This beam carries the free front wheel of a toy tank's track. Datum: the first pin hole's axis, at the middle of the beam's 8 mm layer; x runs toward the wheel and z outward.

- Pin holes at x 0, 8 and 16: 4.9, counterbored 6.2 by 0.8 on both faces. Pins hold the first two.
- The wheel's acetal cross axle, 4.7 across, turns at x 48. Its head, 5.8 across, ends at z -3.2.
- The wheel's hub face is at z 12.1, its hollow rim reaches in to z 8, and its middle is at z 16.
- The case lies at z -4.1. Other beams lie on the outer face, at z 4.1, up to x 19.7.

A held track pulls the wheel back toward the pins with 12 N. The wheel turns at up to 150 rpm in carpet dust and may lean 1.5 degrees at most. 100,000 a year.

The lean limit settles the bearing. A normal pin hole would let a 4.7 axle tilt about 2.4 degrees, so I stretch the bore from z -3.1 to 11.9, almost to the hub. With a 4.85 waist and drafted mouths the tilt is about 1 degree. The axle's head runs in a counterbore on the inner face.

From x 20.1 the arm thickens outward to z 7.2, clear of the beams on its face and 0.8 short of the wheel's rim. Only the bearing's boss goes on into the wheel. Pockets from both sides leave 1.4 mm walls and a 1.4 web. That avoids sink marks, and the arm is about three times as stiff as at plain beam height.

The pull acts 16 mm from the beam's middle: 192 N mm. The weakest section, through the third hole, sees 192 / 18.8 = 10 MPa, well within injection-moulded ABS. Two core pins meet in the bore's waist. Acetal turning in ABS is a wear risk to test.

The model, in FreeCAD:

```python
"""Idler beam. Three pin holes, then a ribbed arm to a bearing that reaches two beams far, up to the wheel's hub."""

import FreeCAD as App
import Part
from FreeCAD import Vector
import math

GRID, THICK, WIDE = 8, 7.8, 7.4  # hole pitch; a beam along and across its holes
HOLE, HOLE_LAND, COUNTERBORE, COUNTERBORE_DEEP = 4.9, 2.8, 6.2, 0.8
RIM = 0.6
RECESS = 0.6
DRAFT = 0.6
LEAN = math.tan(math.radians(DRAFT))
IDLER_ARM, IDLER_RIB, ARM_WALL = (21.5, 43), 7.2, 1.4  # the idler beam's pocket, and how far its ribs stand from its middle
IDLER_BORE, IDLER_SPAN = 4.85, (COUNTERBORE_DEEP - THICK / 2, GRID + THICK / 2)  # the wheel can cock by 1 degree at most
Z = Vector(0, 0, 1)


def oblong(x, y, z, radius=0):
    """A rectangular wire at height z, with rounded corners if a radius is given."""
    (x0, x1), (y0, y1) = x, y
    if not radius:
        return Part.makePolygon([Vector(x0, y0, z), Vector(x1, y0, z), Vector(x1, y1, z), Vector(x0, y1, z), Vector(x0, y0, z)])
    r, k = radius, radius * (1 - math.sqrt(0.5))
    return Part.Wire([
        Part.LineSegment(Vector(x0 + r, y0, z), Vector(x1 - r, y0, z)).toShape(),
        Part.Arc(Vector(x1 - r, y0, z), Vector(x1 - k, y0 + k, z), Vector(x1, y0 + r, z)).toShape(),
        Part.LineSegment(Vector(x1, y0 + r, z), Vector(x1, y1 - r, z)).toShape(),
        Part.Arc(Vector(x1, y1 - r, z), Vector(x1 - k, y1 - k, z), Vector(x1 - r, y1, z)).toShape(),
        Part.LineSegment(Vector(x1 - r, y1, z), Vector(x0 + r, y1, z)).toShape(),
        Part.Arc(Vector(x0 + r, y1, z), Vector(x0 + k, y1 - k, z), Vector(x0, y1 - r, z)).toShape(),
        Part.LineSegment(Vector(x0, y1 - r, z), Vector(x0, y0 + r, z)).toShape(),
        Part.Arc(Vector(x0, y0 + r, z), Vector(x0 + k, y0 + k, z), Vector(x0 + r, y0, z)).toShape(),
    ])


def turned(*points):
    """A solid of revolution about z through (radius, z)."""
    profile = Part.makePolygon([Vector(r, 0, z) for r, z in [*points, points[0]]])
    return Part.Face(profile).revolve(Vector(0, 0, 0), Z, 360)


def post(radius, root, tip, draft=DRAFT):
    """A drafted round post or core pin along z, of that radius at its tip."""
    return turned((0, root), (radius + math.tan(math.radians(draft)) * abs(tip - root), root), (radius, tip), (0, tip))


def pin_hole(beyond=0.1):
    """The system's hole: a waist that grips the pin, drafted to a counterbore in each face."""
    seat, face = THICK / 2 - COUNTERBORE_DEEP, THICK / 2 + beyond
    half = [(HOLE / 2 + 0.03, seat), (COUNTERBORE / 2, seat), (COUNTERBORE / 2 + 2 * LEAN * (face - seat), face), (0, face)]
    return turned((HOLE / 2, 0), *half, *[(r, -z) for r, z in half[::-1]])


def row(count):
    return [Vector(k * GRID, 0, 0) for k in range(count)]


def beam_outline(start, end, z):
    """The beam's outline at height z, drafted from its middle, between two centres on the x axis."""
    r = WIDE / 2 - LEAN * abs(z)
    return Part.Wire([
        Part.LineSegment(Vector(start, -r, z), Vector(end, -r, z)).toShape(),
        Part.Arc(Vector(end, -r, z), Vector(end + r, 0, z), Vector(end, r, z)).toShape(),
        Part.LineSegment(Vector(end, r, z), Vector(start, r, z)).toShape(),
        Part.Arc(Vector(start, r, z), Vector(start - r, 0, z), Vector(start, -r, z)).toShape(),
    ])


def web_recess():
    """What is sunk in a beam's face between two holes: all but the rims and the holes' rings, and two deeper pockets."""
    mouth, floor, half = THICK / 2 + 0.1, THICK / 2 - RECESS, (GRID - WIDE / 2) / 2
    inset = (mouth - floor) * math.tan(math.radians(2))
    x, y = half, WIDE / 2 - RIM
    recess = Part.makeLoft([
        oblong((inset - x, x - inset), (inset - y, y - inset), floor),
        oblong((-x, x), (-y, y), mouth),
    ], True, True)
    ring = post(COUNTERBORE / 2 + RIM, floor, mouth, 2)
    for way in (-1, 1):
        recess = recess.cut(ring.translated(Vector(way * GRID / 2, 0, 0)))
    pin = post(0.62, THICK / 2, THICK / 2 - 2)
    return recess.multiFuse([pin.translated(Vector(0, way * 2.1, 0)) for way in (-1, 1)]).removeSplitter()


def core_outs(holes):
    """Both faces are sunk between neighbouring holes."""
    upper = web_recess()
    lower = upper.rotated(Vector(0, 0, 0), Vector(1, 0, 0), 180)
    return [recess.translated((a + b) * 0.5) for a, b in zip(holes, holes[1:]) for recess in (lower, upper)]


bearing, (seat, end) = Vector(6 * GRID, 0, 0), IDLER_SPAN
waist = [(IDLER_BORE / 2, (seat + end + way * HOLE_LAND) / 2) for way in (-1, 1)]
mouth_r = IDLER_BORE / 2 + LEAN * (end - seat - HOLE_LAND) / 2

beam = Part.makeLoft([beam_outline(0, bearing.x, z) for z in (-THICK / 2, 0, THICK / 2)], True, True)
rib_start = IDLER_ARM[0] + WIDE / 2 - ARM_WALL
ribs = Part.makeLoft([beam_outline(rib_start, bearing.x, z) for z in (THICK / 2, IDLER_RIB)], True, True)
hub = post(WIDE / 2 - 0.2, IDLER_RIB, end).translated(bearing)
part = beam.fuse(ribs).fuse(hub).removeSplitter()

for face in (IDLER_RIB, -THICK / 2):
    floor = math.copysign(ARM_WALL / 2, face)
    inset = LEAN * abs(face - floor)
    y = WIDE / 2 - ARM_WALL
    pocket = Part.makeLoft([
        oblong(IDLER_ARM, (-y, y), face, 2),
        oblong((IDLER_ARM[0] + inset, IDLER_ARM[1] - inset), (inset - y, y - inset), floor, 2 - inset),
    ], True, True)
    part = part.cut(pocket)

hole = pin_hole()
for place in row(3):
    part = part.cut(hole.translated(place))
for recess in core_outs(row(3)):
    part = part.cut(recess)
bore = turned((0, -GRID / 2), (COUNTERBORE / 2, -GRID / 2), (COUNTERBORE / 2, seat), (mouth_r, seat), *waist, (mouth_r, end - 0.3), (mouth_r + 0.3, end), (0, end))
part = part.cut(bore.translated(bearing))

result = part.removeSplitter()
Part.show(result)
```
